A robot backs up to its charging dock, and this part has to meet an obstacle before the charging pad does. The pad's face stands 199 mm behind the robot's rear wall and is 180 mm wide; its box begins 50 mm above the line of two M8 bolts, 120 mm apart and centred under the pad, which hold the part to that wall 172 mm above the floor, and a solid beam backs the wall from 27 mm below the bolts to 43 mm above them. At worst the robot pushes with all its tyres' grip, 2.3 kN; it works outdoors and in explosive gas, so each metal piece must be bonded to the frame through a screw; nothing may hang lower than 125 mm above the floor because of ramps, and 120 are needed a year.

The push should run straight into the beam, so a flat plate reaches back from the wall at a height where the beam stands behind it: its top is 33 mm above the bolts and 17 mm under the pad's box. It ends 210 mm from the wall, 11 mm beyond the pad, and at 200 mm it is wider than the pad.

A lip, 26 mm deep, turns down at the end and gives obstacles a broad face. Its lower edge is 179 mm above the floor, clear of the ramp limit. A push spread along that edge bends the plate with 2,300 × 24 = 55 Nm at first. The plate's end sinks by 6.4 mm under it, so the lever grows to 30.4 mm and the moment to 70 Nm, or 131 MPa in 4 mm of S235, 56% of yield.

Laser cutting and two bends make it from one blank with no tool of its own. It is tumbled, because hands meet its edges, and powder coated against the weather. The coat is masked under the head of one bolt, which bonds the guard to the frame, so that it can't gather a charge and spark in the gas.

The model, in CadQuery:

```python
"""Guard. The origin lies on the floor in the guard's middle, 397 mm ahead of the rear wall's outer face; y points forward, z up."""

import cadquery as cq

SIDES = (1, -1)
CLEAR = {3: 3.4, 4: 4.5, 5: 5.5, 6: 6.6, 8: 9, 10: 11, 12: 13.5, 16: 16.5}
BELLY_T = 2
BEAM_Y = 385
BEAM_T = 20
GUARD_W, GUARD_T, GUARD_Z, GUARD_Y, GUARD_LIP, GUARD_BOLT = 200, 4, 205, -607, 26, (60, 172)

wall = -BEAM_Y - BEAM_T / 2 - BELLY_T
bend = 2 * GUARD_T  # outside radius; the inside radius is GUARD_T

guard = (
    cq.Workplane("YZ", origin=(-GUARD_W / 2, 0, 0))
    .moveTo(wall, GUARD_BOLT[1] - 16)
    .lineTo(wall, GUARD_Z - bend)
    .tangentArcPoint((-bend, bend))
    .lineTo(GUARD_Y + bend, GUARD_Z)
    .tangentArcPoint((-bend, -bend))
    .lineTo(GUARD_Y, GUARD_Z - GUARD_LIP)
    .lineTo(GUARD_Y + GUARD_T, GUARD_Z - GUARD_LIP)
    .lineTo(GUARD_Y + GUARD_T, GUARD_Z - bend)
    .tangentArcPoint((GUARD_T, GUARD_T))
    .lineTo(wall - bend, GUARD_Z - GUARD_T)
    .tangentArcPoint((GUARD_T, -GUARD_T))
    .lineTo(wall - GUARD_T, GUARD_BOLT[1] - 16)
    .close()
    .extrude(GUARD_W)
)

bolt_holes = (
    cq.Workplane("XZ", origin=(0, wall, GUARD_BOLT[1]))
    .pushPoints([(side * GUARD_BOLT[0], 0) for side in SIDES])
    .circle(CLEAR[8] / 2)
    .extrude(GUARD_T)
)

result = guard.cut(bolt_holes)
```
